An electrician working in an open charger must not touch the mains parts of its control board, yet must reach the board's plugs. This part covers the board.

Datum: board centre, on its upper face; x along the board, mm.
- The charger hangs on a wall and the board stands upright in it: x is level, y points up. "Above" and "top" mean outward from the wall.
- Board 90 × 82, in a tray 96 × 88 whose rim is level with that face.
- 2.9 screws at (±41, ±34), through the board into the tray.
- Two rows of connectors along the long edges, beyond y ±28 and within x ±36; plugs go in from above.
- Leave at least 22 clear above the board between the rows.
- Another board hangs 45 above, with wires in between.
- The board gives off up to 8 W; the air inside the charger may reach 55 °C.
- Flame-retardant; 20,000 a year.

Touch protection and heat pull against each other here, so the hood is walled at the sides and slotted on top. It is moulded in PC-ABS V0 with 2 mm walls.

The raised part is 96 × 56 mm and leaves 24.4 mm above the board. Its top stands 26.4 mm up, well below the next board. Nine slots, 2 × 30 mm, stand upright in it; they let cooler air in low down and warm air out higher up, and are too narrow for a finger.

The flange would cover the connectors, so it is cut away over the middle 73 mm on both sides. Feet 11.5 mm wide remain at each end and hold the four screws, whose heads clear the raised walls. The same cut lifts the long walls 3 mm off the board between the feet.

All openings lie along the mould's pull or are shut off by the core, so the tool needs no slides.

The model, in CadQuery:

```python
"""Controller hood.

z = 0 is the underside of the tray's floor; the brief's datum, the board's upper face, is at z = 9.6.
"""

import cadquery as cq

WALL = 3
THIN = 2
DRAFT = 1
ST29_CLEAR = 3.3
PCB = 1.6
CASE_W = 96
CASE_H = 88
CASE_BOARD_Z = 8
HOOD_H = 56
HOOD_Z = 36
CASE_SCREWS = [(x, y) for x in (-41, 41) for y in (-34, 34)]


def level(z):
    return cq.Workplane("XY", origin=(0, 0, z))


def rounded(size, grow=0):
    """A rectangle (width, height, corner radius), grown all round."""
    return (
        cq.Sketch()
        .rect(size[0] + 2 * grow, size[1] + 2 * grow)
        .vertices()
        .fillet(size[2] + grow)
        .reset()
    )


foot = CASE_BOARD_Z + PCB
flange = level(foot).placeSketch(rounded((CASE_W, CASE_H, 4))).extrude(THIN)
outer = (
    level(foot + THIN)
    .placeSketch(rounded((CASE_W, HOOD_H, 3)))
    .extrude(HOOD_Z - foot - THIN, taper=DRAFT)
)
inner = (
    level(foot)
    .placeSketch(rounded((CASE_W, HOOD_H, 3), grow=-THIN))
    .extrude(HOOD_Z - foot - THIN, taper=DRAFT)
)
# open over both rows of connectors
opening = level(foot).rect(CASE_W - 23, 2 * CASE_H).extrude(WALL)
screw_holes = level(foot).pushPoints(CASE_SCREWS).circle(ST29_CLEAR / 2).extrude(THIN)
vents = level(HOOD_Z - THIN).rarray(8, 1, 9, 1).rect(2, 30).extrude(THIN)

result = (
    flange.union(outer)
    .cut(inner)
    .cut(opening)
    .cut(screw_holes)
    .cut(vents)
)
```
